- Function: hangs from the top of a robot's leg and holds the ankle servo's horn, so that the foot rolls about it. Origin on the ankle axis, z up, mm.
- Horn: on the plate's front, with a 7 mm hub through the plate and one arm pointing up, 18.5 long. The arm has screw holes every 2 from 4.5 to 16.5.
- Servo: behind the plate. Its gear head reaches 8.7 from the axis and passes 1.3 from the plate.
- Leg top: a 3 mm plate, 20 wide, with its underside at z 28.5. It has open notches 4.1 deep in both edges, and a hole for an M3 screw in the middle.
- Foot: its upper face is 18 from the axis and swings 90 degrees each way.
- Load: 0.18 N m at stall.
- Indoor use, replaceable by pupils, no moulds. 4,000 a year.

I start from the swinging foot, which passes 18 mm from the axis. A plate 20 mm wide with a 10 mm radius round the axis keeps 8 mm clear at every angle. Laser-cut 3 mm acrylic gives this shape without tooling.

At the top, two 4 mm tabs fill the notches. Between them a T-shaped slot runs 8 mm down and holds an M3 nut, so one screw pulls the corner tight and comes out again. The slot ends 2 mm above the tip of the horn.

The hub sits in a 7.2 mm hole, and two small screws turn the plate with the horn. Even if the one at 12.5 mm took the whole stall torque, it would see 180 / 12.5 = 14 N. The other, at 6.5 mm, passes the gear head, so it is countersunk on the side that faces the servo. The laser cuts only the plain hole there; a 90 degree countersink bit opens it to 2.4 mm afterwards.

The model, in CadQuery:

```python
"""Front leg plate, drawn lying flat: y here is the brief's z, up the leg. Its top face looks back at the servo."""

import cadquery as cq

T = 3
PLAY = 0.2  # of a bought part in its opening
M3_HOLE = 3.2
M12_HOLE = 1.3
SLOT_DEPTH, NUT_SEAT, NUT_POCKET = 8, 3, (5.7, 2.6)  # T-slot for an ISO 4032 M3 nut
COUNTERSINK = 2.4
HUB_D = 7
HORN_HOLES = [4.5 + 2 * k for k in range(7)]
INNER_SCREW, OUTER_SCREW = HORN_HOLES[1], HORN_HOLES[4]
LEG_W, LEG_H, LEG_TAB = 20, 28.5, 4


def leg_outline():
    return (
        cq.Workplane("XY")
        .moveTo(-LEG_W / 2, 0)
        .threePointArc((0, -LEG_W / 2), (LEG_W / 2, 0))
        .lineTo(LEG_W / 2, LEG_H + T)
        .lineTo(LEG_W / 2 - LEG_TAB, LEG_H + T)
        .lineTo(LEG_W / 2 - LEG_TAB, LEG_H)
        .lineTo(-LEG_W / 2 + LEG_TAB, LEG_H)
        .lineTo(-LEG_W / 2 + LEG_TAB, LEG_H + T)
        .lineTo(-LEG_W / 2, LEG_H + T)
        .close()
    )


def t_slot(edge=0, way=1):
    """A screw's channel and its nut's pocket, entering the plate from y = edge."""
    channel = (
        cq.Workplane("XY")
        .center(0, edge + way * SLOT_DEPTH / 2)
        .rect(M3_HOLE, SLOT_DEPTH)
        .extrude(T)
    )
    pocket = (
        cq.Workplane("XY")
        .center(0, edge + way * (NUT_SEAT + NUT_POCKET[1] / 2))
        .rect(*NUT_POCKET)
        .extrude(T)
    )
    return channel.union(pocket)


plate = (
    leg_outline()
    .extrude(T)
    .cut(t_slot(LEG_H, -1))
    .faces(">Z")
    .workplane(origin=(0, 0, T))
    .moveTo(0, 0)
    .hole(HUB_D + PLAY)
    .moveTo(0, OUTER_SCREW)
    .hole(M12_HOLE)
    .moveTo(0, INNER_SCREW)
    .cskHole(M12_HOLE, COUNTERSINK, 90)
)

result = plate
```
